Design the ledge to which one corner of a chassis frame is fastened.

Take the upright steel face that carries the ledge as datum, with the joint's centreline as zero sideways. The frame's foot rests on the ledge. It is 46 mm wide and 13.6 mm thick, with four 9 mm holes at 14 and 35 mm from datum, 11 mm each side of centre. A 6.2 mm hole at 35 mm on the centreline is there to set alignment. The foot's weld bead hangs below it at 49 mm from datum and needs 4 mm of room. Below the ledge, a 6 mm thick rib on the centreline runs out to 26 mm.

The joint takes 1.5 kN down and 70 N m about the direction of travel, outdoors. It must come apart for service from above, where there is no access for a nut below. Production is 800 a year, four to a machine.

With no room for nuts, the ledge itself has to hold the threads. I use 8 mm S355, laser cut, which gives M8 screws one diameter of engagement. The moment over the 21 mm between the screw rows gives 70 N m / 21 mm / 2 = 1.7 kN a screw, light for M8.

The plate is 46 mm wide to support the full foot, and 45 mm long, so it stops 4 mm short of the foot's weld. The two corners at that end have a 4 mm radius.

Four tapped holes match the foot. Their edges pass 4 mm clear of the rib, so the screws can run right through. A reamed 6 mm hole takes a pressed dowel for the foot's alignment hole; at 35 mm from datum it lies beyond the rib's end. The dowel sets the line, and the screws only clamp.

The model, in OpenSCAD:

```openscad
// Seat plate.
//
// y = 0 is the end of the frame's cross tube, where the foot's weld bead hangs. The datum, the mount plate's face, is at y = 49.

$fn = 96;

TRACK_Y = 355;  // middle plane of each track
M8 = 8;
DOWEL_D = 6;
TUBE_W = 40;
TUBE_H = 20;
PLATE_T = 6;
THICK_PLATE_T = 8;
SHORT_RAIL_Y = 270;
CROSS_HALF = SHORT_RAIL_Y + TUBE_W / 2;
FOOT_W = 46;  // a foot takes 70 N m in a loaded turn on the spot
FOOT_R = 4;
SEAT_GAP = 4;  // room for the bead under a foot
SEAT_END_Y = TRACK_Y - TUBE_H / 2 - PLATE_T - CROSS_HALF;  // the inner face of the mount plate, from the end of the cross tube
FOOT_HOLE_XS = [-11, 11];  // from the end of the cross tube
FOOT_HOLE_YS = [14, 35];
FOOT_HOLES = [for (x = FOOT_HOLE_XS, y = FOOT_HOLE_YS) [x, y]];
DOWEL_AT = [0, FOOT_HOLE_YS[0]];  // one in each foot sets the line of the track unit
eps = 0.01;

module seat_outline() {
    hull() {
        for (side = [-1, 1])
            translate([side * (FOOT_W / 2 - FOOT_R), SEAT_GAP + FOOT_R])
                circle(r = FOOT_R);
        translate([-FOOT_W / 2, SEAT_GAP + FOOT_R])
            square([FOOT_W, SEAT_END_Y - SEAT_GAP - FOOT_R]);
    }
}

module hole(d) {
    translate([0, 0, -eps])
        cylinder(d = d, h = THICK_PLATE_T + 2 * eps);
}

module seat() {
    difference() {
        linear_extrude(height = THICK_PLATE_T)
            seat_outline();
        for (at = FOOT_HOLES)
            translate(at)
                hole(M8);
        translate(DOWEL_AT)
            hole(DOWEL_D);
    }
}

seat();
```
